- Shows the light of a small white LED through the deck of a toy quadcopter, one on each side.
- Datum: window's centre on the deck's underside.
- Deck: 0.7 mm thick, with four slots 1.0 mm wide at x -3.9, -0.9, +1.8 and +4.0, which are 7.8, 6.8, 5.8 and 4.8 mm long.
- Below: a 1.4 mm post, 3.2 mm off centre along the slots, ends 0.7 mm under the deck.
- Room under the deck: 12 x 13 mm.
- It must stay in the deck while the deck is turned over and fitted, and not rattle in flight.
- 400,000 a year.

Four loose light bars would be slow to fit, so one plate carries all four. It is moulded in smoked PP, which passes the LED's light but looks dark when it is off.

The plate is 10.2 x 9 mm, enough to overlap every slot, and 0.7 mm thick to fill the space between deck and post. Once the deck is on, the post shuts it in.

Until then the bars must hold it. Each is 0.9 mm wide, so it slips between the slot's sides, but 0.2 mm longer than its slot, so it grips at the two ends. The bars stand 0.2 mm above the deck with rounded tops. The back is flat and forms the parting face of a simple two-plate mould.

The model, in CadQuery:

```python
"""Light window."""

import cadquery as cq

LIGHT_RIBS = [(29.5, 7.8), (32.5, 6.8), (35.2, 5.8), (37.4, 4.8)]  # x, length
LIGHT_RIB_W, LIGHT_RIB_PROUD = 1, 0.2
WALL = 0.7
CRUSH = 0.1
SEAT_PLAY = 0.05
LENS_SIZE = (10.2, 9)
LENS_X = 33.4


lens = cq.Workplane("XY").rect(*LENS_SIZE).extrude(-WALL).edges("|Z").fillet(1)
for x, length in LIGHT_RIBS:
    rib = (
        cq.Workplane("XY")
        .center(x - LENS_X, 0)
        .slot2D(length + 2 * CRUSH, LIGHT_RIB_W - 2 * SEAT_PLAY, 90)
        .extrude(WALL + LIGHT_RIB_PROUD)
    )
    lens = lens.union(rib)
lens = lens.faces(">Z").edges().fillet(0.3)

result = lens
```
